This piece joins the rear end of a quadcopter's right side beam (right as seen from ahead, facing the nose) to the deck plates and to the hinge of a folding arm; 100 are needed a year. Taking the centre of the beam's end as datum, the beam is a 25 x 60 x 2 mm box tube running forward with M6 bolts 11 and 34 mm from its end, the plates lie on top and bottom 60 mm apart with M5 screws at (31.6, 11.1), (-13.0, 62.4) and (-9.6, 20.3) mm outboard and rearward, and the hinge seats 16.1 mm outboard and 42.6 mm behind, facing 41° rearward of straight out. The hinge has four M6 bolts on a 36 mm square and two 5 mm dowels 50 mm apart, all rolled 15° about the arm with the top leaning inboard, a 23.7 mm cable liner passes through its centre to the inboard side, and the rotor lifts up to 530 N at 781 mm from the seat.

The seat takes 530 N × 0.781 m = 414 N m, and three interfaces meet at odd angles. One block milled from 6061-T6 holds them in true relation; a weldment would distort at the hinge seat.

The body is 60 mm high, so the plates lie flat on it. Its hinge face is 84 mm wide. A tenon 43 mm long enters the beam with 0.4 mm play all round, which epoxy fills, so the scatter of the extruded bore does not matter. A 1 mm chamfer leads it in.

The lower hinge bolts see roughly 4 kN each at peak. Tightening has already put about 6 kN in each. I tap them 15 mm deep, and with 13 mm engaged the thread sees at most (6000 + 4000) / (π × 6 × 13) = 41 MPa, where 6061-T6 shears at about 205 MPa. The dowel holes are reamed 8 mm deep and fix the 15° roll, which bolts in clearance holes would not.

The 24 mm cable way runs in along the arm and breaks out on the inboard side. The M5 plate threads stop at 12 mm so that they stay clear of it. The roll makes this block handed.

The part in CadQuery (millimetres):

```python
"""Rear right corner."""

import math
import cadquery as cq

MOTOR_X, MOTOR_Y = 775, 850
SWEEP = 41  # rear arm, from the x axis
REACH = 755  # from the hinge's face to the rotor
LEAN = 15  # the hinge is rolled about its arm: the rear arms fold above the front ones
BEAM_W, BEAM_H, BEAM_WALL, BEAM_LENGTH = 25, 60, 2, 500
BEAM_X, BEAM_Y = 169.5, 45
BEAM_BOLTS = (11, 34)  # from each end
TENON, TENON_PLAY, TENON_R, LEAD_IN = 43, 0.4, 2, 1  # epoxy fills the play, which takes up the scatter of the extruded bore
CORNER_INNER, CORNER_OUTER, CORNER_FACE = 148, 200, 42
CORNER_SCREWS = ((-35, 34), (-35, -34), (-60, 0))  # along and across the arm
CABLE_WAY = 24
LINER_LENGTH = 98
BASE_T = 26
HINGE_BOLT = 18
DOWEL_D, HINGE_DOWEL, HINGE_DOWEL_Z = 5, 16, 25  # two dowels set the lean
DOWEL_GRIP = 0.03
PITCH = {5: 0.8, 6: 1}  # metric, coarse


def sin(degrees):
    return math.sin(math.radians(degrees))


def cos(degrees):
    return math.cos(math.radians(degrees))


x0, y0 = BEAM_X, BEAM_Y + BEAM_LENGTH / 2
ARM = cq.Plane(
    origin=(MOTOR_X - x0 - REACH * cos(SWEEP), MOTOR_Y - y0 - REACH * sin(SWEEP), 0),
    xDir=(cos(SWEEP), sin(SWEEP), 0),
    normal=(0, 0, 1),
)


def at_arm(along, across):
    """A point in plan, along the arm from its hinge's face and across toward the hinge pin."""
    point = ARM.toWorldCoords((along, -across, 0))
    return point.x, point.y


def tapped(plane, points, d, depth):
    """Cutters for blind tapped holes, with the tap drill running on by two pitches."""
    threads = cq.Workplane(plane).pushPoints(points).circle(d / 2).extrude(-depth)
    cores = (
        cq.Workplane(plane)
        .pushPoints(points)
        .circle((d - PITCH[d]) / 2)
        .extrude(-depth - 2 * PITCH[d])
    )
    return threads.union(cores)


near, far = at_arm(-BASE_T, CORNER_FACE), at_arm(-BASE_T, -CORNER_FACE)
plan = [(CORNER_INNER - x0, 0), (CORNER_OUTER - x0, 0), near, far, (CORNER_INNER - x0, far[1])]
body = cq.Workplane("XY").polyline(plan).close().extrude(BEAM_H / 2, both=True)

tenon_w = BEAM_W - 2 * (BEAM_WALL + TENON_PLAY)
tenon_h = BEAM_H - 2 * (BEAM_WALL + TENON_PLAY)
tenon = (
    cq.Workplane("XZ")
    .rect(tenon_w, tenon_h)
    .extrude(TENON)
    .edges("|Y")
    .fillet(TENON_R)
    .faces("<Y")
    .edges()
    .chamfer(LEAD_IN)
)

# The hinge's face, rolled by the lean
face = cq.Plane(
    origin=(*at_arm(-BASE_T, 0), 0),
    xDir=(-sin(SWEEP) * cos(LEAN), cos(SWEEP) * cos(LEAN), -sin(LEAN)),
    normal=(cos(SWEEP), sin(SWEEP), 0),
)
cable_way = cq.Workplane(face).circle(CABLE_WAY / 2).extrude(BASE_T - LINER_LENGTH)
hinge_bolts = tapped(
    face,
    [(y, z) for y in (-HINGE_BOLT, HINGE_BOLT) for z in (-HINGE_BOLT, HINGE_BOLT)],
    6,
    15,
)

# Reamed blind holes, each with a drill point below
ream_r, ream_depth = (DOWEL_D - DOWEL_GRIP) / 2, HINGE_DOWEL / 2
r = ream_r - 0.1
dowel = (
    cq.Workplane("XZ")
    .polyline([
        (0, 0),
        (ream_r, 0),
        (ream_r, -ream_depth),
        (r, -ream_depth),
        (r, -ream_depth - 0.5),
        (0, -ream_depth - 0.5 - 0.6 * r),
    ])
    .close()
    .revolve(360, (0, 0, 0), (0, 1, 0))
    .val()
)
dowels = (
    cq.Workplane(face)
    .pushPoints([(0, HINGE_DOWEL_Z), (0, -HINGE_DOWEL_Z)])
    .eachpoint(lambda loc: dowel.moved(loc), True)
)

# Screws from above, and the same from below
corner_screws = tapped(
    cq.Plane(origin=(0, 0, BEAM_H / 2)), [at_arm(*at) for at in CORNER_SCREWS], 5, 12
)
tenon_bolts = tapped(
    cq.Plane(origin=(0, 0, tenon_h / 2)), [(0, -at) for at in BEAM_BOLTS], 6, 13
)

result = (
    body.union(tenon)
    .cut(cable_way)
    .cut(hinge_bolts)
    .cut(corner_screws)
    .cut(corner_screws.mirror("XY"))
    .cut(tenon_bolts)
    .cut(tenon_bolts.mirror("XY"))
    .cut(dowels)
)
```
